- Holds the thrust bearings of a ball screw in the rear of an actuator's body and centres the belt housing behind it.
- Datum: a shoulder in the body, where its 32 mm bore opens; positions run to the rear.
- Body: M38 x 1 female thread from 2 to 12.5 mm, then a 38.5 mm bore to the end face at 22 mm.
- Belt housing: rests on that end face, with a 38.5 mm socket 5.3 mm deep.
- Bearings: 28 mm outside, 8 to 24 mm. An M30 x 1 ring, 6 mm long, clamps them from the front; their inner rings, 17.1 mm across, turn.
- A buffer flange, 34 mm across and 2.3 mm thick, is to be squeezed to 2 mm at the shoulder.
- Thrust 390 N both ways. Tightened from the rear with 10 N m.
- 5,000 a year, indoors.

Bearings and belt housing both take their centre from this part, so pilot, bearing seat and both threads are turned in one chucking, in 6061-T6.

It is 27 mm long: 8 mm for buffer and clamp ring, 16 mm for the bearings and a 3 mm lip behind them. The lip's 24 mm opening bears on the outer ring and leaves the inner one free. Nine millimetres of thread engage the body and draw the front face against the shoulder, where a 34.2 mm recess, 2 mm deep, nips the buffer.

The pilot is 38.47 mm and stands 5 mm out of the body. That is 0.3 mm short of the socket's floor, so the belt housing seats on the body and not on the holder. Two spanner holes, 33 mm apart, take 10 N m as 300 N each. Reliefs let both threads run out.

The part in build123d (millimetres):

```python
"""Bearing holder. Screwed into the body with a pin spanner; its pilot stands out into the belt box."""

from math import radians, tan
from build123d import *

EDGE = 0.3
LEAD_IN = 0.5
THREAD_LEAD = 0.7
SLIP = 0.03
RELIEF_W = 2
RELIEF_DEPTH = 0.7
DRILL_POINT = 140
REAR_THREAD_D = 38
PILOT_D = 38.5
BUMPER_FLANGE_T = 2
BUMPER_RECESS_D = 34.2
BEARING_D = 28
BEARING_W = 8
LOCK_RING_D = 30
LOCK_RING_L = 6
SHOULDER_D = 24
SPANNER_HOLE_D = 2.5
SPANNER_HOLE_DEPTH = 3
HOLDER_LIP, HOLDER_THREAD_L, HOLDER_SPANNER_SPAN = 3, 11, 33
BEARING_Z = BUMPER_FLANGE_T + LOCK_RING_L
HOLDER_RELIEF_Z, HOLDER_RELIEF_D = BEARING_Z + LEAD_IN - RELIEF_W, 30.4
HOLDER_L = BEARING_Z + 2 * BEARING_W + HOLDER_LIP
CUT = Mode.SUBTRACT
STANDING = (Align.CENTER, Align.CENTER, Align.MIN)


def round_step(d, z0, z1, mode=Mode.ADD):
    with Locations((0, 0, z0)):
        Cylinder(d / 2, z1 - z0, align=STANDING, mode=mode)


def rims(builder, *circles):
    """The round edges about the z axis at each (diameter, z)."""
    return [e for e in builder.edges().filter_by(GeomType.CIRCLE) for d, z in circles
            if abs(2 * e.radius - d) < 1e-3 and (e.arc_center - Vector(0, 0, z)).length < 1e-3]


def half_section(*points):
    """A sketch to revolve about z, from (diameter, z) corners."""
    with BuildSketch(Plane.XZ) as section:
        Polygon(*[(d / 2, z) for d, z in points], align=None)
    return section.sketch


def drill_tip(d):
    return d / 2 / tan(radians(DRILL_POINT / 2))


def blind_hole(d, depth, drill, drill_depth, mouth=EDGE):
    """A drilled hole below z = 0, opened to d by tap or reamer, with a chamfered mouth."""
    with BuildPart() as hole:
        revolve(half_section((0, 0), (drill, 0), (drill, -drill_depth), (0, -drill_depth - drill_tip(drill))), Axis.Z)
        round_step(d, -depth, 0)
        if mouth:
            revolve(half_section((0, 0), (d + 2 * mouth, 0), (0, -d / 2 - mouth)), Axis.Z)
    return hole.part


def drilled(d, depth, mouth=EDGE):
    return blind_hole(d, depth, d, depth, mouth)


def sink(tool, points, outward):
    """Cuts the tool into a face at each point."""
    with Locations(*[Plane(origin=p, z_dir=outward) for p in points]):
        add(tool, mode=CUT)


def spanner_holes(span, z, outward):
    sink(drilled(SPANNER_HOLE_D, SPANNER_HOLE_DEPTH, mouth=0), [(way * span / 2, 0, z) for way in (1, -1)], (0, 0, outward))


outside, pilot_z, relief_end = PILOT_D - SLIP, HOLDER_THREAD_L + RELIEF_W, HOLDER_RELIEF_Z + RELIEF_W
with BuildPart() as holder:
    round_step(REAR_THREAD_D, 0, HOLDER_THREAD_L)
    round_step(REAR_THREAD_D - 2 * RELIEF_DEPTH, HOLDER_THREAD_L, pilot_z)
    round_step(outside, pilot_z, HOLDER_L)
    round_step(SHOULDER_D, 0, HOLDER_L, CUT)
    round_step(BEARING_D, 0, HOLDER_L - HOLDER_LIP, CUT)
    round_step(LOCK_RING_D, 0, relief_end, CUT)
    round_step(HOLDER_RELIEF_D, HOLDER_RELIEF_Z, relief_end, CUT)
    round_step(BUMPER_RECESS_D, 0, BUMPER_FLANGE_T, CUT)
    chamfer(rims(holder, (REAR_THREAD_D, 0)), THREAD_LEAD)
    chamfer(rims(holder, (outside, pilot_z), (outside, HOLDER_L), (BEARING_D, relief_end)), EDGE)
    spanner_holes(HOLDER_SPANNER_SPAN, HOLDER_L, 1)

result = holder.part
```
